Design the piston that turns a door closer's spindle. It slides 32.5 mm in a Ø30 aluminium bore. Lengths are from the spindle's axis, which crosses the bore's at right angles.

- Pinion: 12 teeth, module 1.25, profile shift 0.4, tip Ø18.5, 26.8 mm wide. Rack force is up to 6,000 N.
- Bearing caps: Ø20, standing 1.4 mm into the bore at both ends of the pinion.
- Springs on the rear face: outer one Ø29.2, inner one with a 12.2 mm bore. That face travels from 17.5 to 50 mm.
- Front plug: its face is at 59.5 mm.
- A 3 mm port in the bore's leaf side, at 7.5 mm toward the springs, must always open to the space round the pinion. Its mouth lies 4.3 to 8.3 mm to one side of the bore's axis, toward the arm's end of the spindle.

Oil must pass from that space to either end, but not back. The front sees 90 bar, the rear 50. Yearly need: 100,000.

The pinion passes through the piston, so a 53 × 19.2 mm window is milled right across it, with a nine-tooth rack broached on one wall. The other wall clears the pinion by 0.35 mm.

If one tooth takes 6,000 N at its tip, bending is 6 × 6,000 × 2.85 / (23 × 3.03²) = about 490 MPa. The piston is therefore C45 with induction-hardened teeth. It is ground to 29.96 mm, for 0.04 mm of play, and the bore backs the rack.

The body is 67 mm long, which leaves 7 mm of metal beyond each end of the window. An 11.5 mm nose at each end houses a 4 mm check ball behind a cross pin; the rear one also centres the inner spring. A groove near the front takes a PTFE ring on an O-ring. A rebate on the leaf side keeps the port open to the window over the whole stroke.

CAD program (OpenSCAD, mm):

```openscad
/*
Piston.

The origin is the piston's middle, not the spindle's axis, which is drawn at z = 11.
z points to the springs, x away from the leaf and -y to the arm's end of the spindle.
*/

$fn = 96;
EPS = 0.01;

SPINDLE_X = 72.5;
BORE = 30;
CORD = 1.5;
GROOVE_W = 2;
EDGE = 0.3;
MODULE = 1.25;
TEETH = 12;
SHIFT = 0.4;
PRESSURE_ANGLE = 20;
BACKLASH = 0.1;
// the bore backs the rack over its whole length
PISTON_X = 61.5;
PISTON_L = 67;
PISTON_D = 29.96;
SLOT_L = 53;
SLOT_W = 19.2;
RACK_TEETH = 9;
RING_AT = 3.5;
RING_T = 1;
// keeps the return port open to the window
REBATE_ENDS = [-6, 18];
REBATE_DROP = 10;
REBATE_FLOOR = 4;
REBATE_W = 15.875;
NOSE_D = 11.5;
NOSE_L = 10;
CHECK_ROOM = 5;
CHECK_DEPTH = 7;
THROAT = 2.5;
KEEPER_D = 2;
KEEPER_AT = 2.2;
PITCH_R = MODULE * TEETH / 2;
ARM_ANGLE = 53.2;
SOCKET_ANGLE = 45;
POINT = 1 / tan(59);  // length of a drill's point per mm of radius

GLAND = 2 * CORD - 0.5;  // an O-ring's room is so much wider than its shaft

PISTON_END = PISTON_L / 2 + NOSE_L;
PISTON_HALF = [
    [PISTON_D, PISTON_L / 2 - EDGE],
    [PISTON_D - 2 * EDGE, PISTON_L / 2],
    [NOSE_D, PISTON_L / 2],
    [NOSE_D, PISTON_END - 0.5],
    [NOSE_D - 1, PISTON_END],
];
THROAT_END = SLOT_L / 2 - 1;
CHECK_HOLE = [
    [CHECK_ROOM, PISTON_END + EPS],
    [CHECK_ROOM, PISTON_END - CHECK_DEPTH],
    [THROAT, PISTON_END - CHECK_DEPTH - POINT * (CHECK_ROOM - THROAT) / 2],
    [THROAT, THROAT_END],
    [0, THROAT_END - POINT * THROAT / 2],
];
RACK_LINE = PITCH_R + SHIFT * MODULE;
SQUARE_ANGLE = ARM_ANGLE - SOCKET_ANGLE;

// A solid of revolution about z, from [diameter, z] corners.
module turned(contour) {
    rotate_extrude()
        polygon([
            [0, contour[0][1]],
            for (c = contour) if (c[0] > 0) [c[0] / 2, c[1]],
            [0, contour[len(contour) - 1][1]],
        ]);
}

// Lays a section's x along z and its y along x; its extrusion runs along y.
module along_piston() {
    rotate([0, -90, -90]) children();
}

// The piston's window, x along the piston, with the rack hanging from its upper wall.
module slot_section() {
    pitch = PI * MODULE;
    slope = tan(PRESSURE_ANGLE);
    meshing_gap = SPINDLE_X - PISTON_X - PITCH_R * SQUARE_ANGLE * PI / 180;
    half = pitch / 4 - BACKLASH / 2;
    rise = 2 * MODULE;
    tip = half - MODULE * slope;
    foot = half + rise * slope;

    // rounds the roots of the teeth and leaves their tips sharp
    offset(r = 0.5) offset(delta = -0.5)
        difference() {
            hull()
                for (end = [-1, 1])
                    translate([end * (SLOT_L - SLOT_W) / 2, 0]) circle(d = SLOT_W);
            for (i = [0 : RACK_TEETH - 1])
                translate([meshing_gap + (1.5 - i) * pitch, RACK_LINE])
                    polygon([[-tip, -MODULE], [tip, -MODULE], [foot, rise], [-foot, rise]]);
        }
}

module piston() {
    turned([
        for (i = [len(PISTON_HALF) - 1 : -1 : 0]) [PISTON_HALF[i][0], -PISTON_HALF[i][1]],
        each PISTON_HALF,
    ]);
}

module window() {
    along_piston()
        linear_extrude(2 * BORE, center = true) slot_section();
}

module rebate() {
    along_piston()
        translate([0, 0, -REBATE_FLOOR - BORE])
            linear_extrude(BORE)
                hull()
                    for (end = REBATE_ENDS)
                        translate([end, -REBATE_DROP]) circle(d = REBATE_W);
}

module ring_groove() {
    translate([0, 0, RING_AT - PISTON_L / 2])
        linear_extrude(GROOVE_W)
            difference() {
                circle(d = BORE);
                circle(d = BORE - 2 * RING_T - GLAND);
            }
}

module check_hole() {
    turned(CHECK_HOLE);
}

module keepers() {
    for (end = [1, -1])
        translate([0, 0, end * (PISTON_END - KEEPER_AT)])
            rotate([0, 90, 0])
                cylinder(d = KEEPER_D, h = 2 * NOSE_D, center = true);
}

difference() {
    piston();
    window();
    rebate();
    ring_groove();
    check_hole();
    mirror([0, 0, 1]) check_hole();
    keepers();
}
```
